Where a 35 mm ram rod meets the moving mast of a pallet stacker, it must push but never steer: the rod needs 2.5 mm of sideways freedom all round. It must also stay attached when the mast is lifted. Heights run up from the ram's gland. The rod ends at 37 mm, with a 13 mm cross bore at 24, and a tube of 60 mm outside and 48 inside begins at 55. A fixed plate that the socket passes on the way up lies 35 mm outboard of the ram's axis. The thrust is up to 19 kN. Two rams a truck make 400 a year; the rear side can be reached with a key.

The rod should stand on a flat seat in an oversized hole. That makes a simple turned part in S355, which can be welded to the tube above.

The bore is 40 mm, which gives the rod its 2.5 mm all round, and 26 deep. The rod's end presses on the flat floor round a 10 mm hole: 19,000 / 883 mm² = 22 MPa. Above it, 18 mm of steel spreads the force into the tube's wall.

The outside is 66 mm. This leaves a step round the tube for the weld and 2 mm to the fixed plate. The whole is 44 mm high and starts 11 above the gland.

An M8 thread from the rear takes a screw that reaches into the rod's 13 mm cross bore. The screw keeps the rod in without touching it in work.

The model, in OpenSCAD:

```openscad
/* Ram socket. z = 0 is its open lower end, 11 above the ram's gland, and +x points to the rear. */

$fn = 96;
eps = 0.01;

ROD_D = 35;
ROD_FLOAT = 2.5;  // the rod floats in its socket, so that the rollers alone guide the inner mast
ROD_PIN_Z = 13;
ROD_SCREW_D = 8;
SOCKET_DEPTH = 26;
SOCKET_R = ROD_D / 2 + ROD_FLOAT;
SOCKET_PROFILE = [
    [SOCKET_R + 1, 0], [32, 0], [33, 1], [33, 43], [32, 44], [5, 44],
    [5, SOCKET_DEPTH], [SOCKET_R, SOCKET_DEPTH], [SOCKET_R, 1]
];

module socket() {
    difference() {
        rotate_extrude() polygon(SOCKET_PROFILE);
        translate([13.5, 0, ROD_PIN_Z]) rotate([0, 90, 0]) cylinder(d = ROD_SCREW_D, h = 21);
    }
}

socket();
```
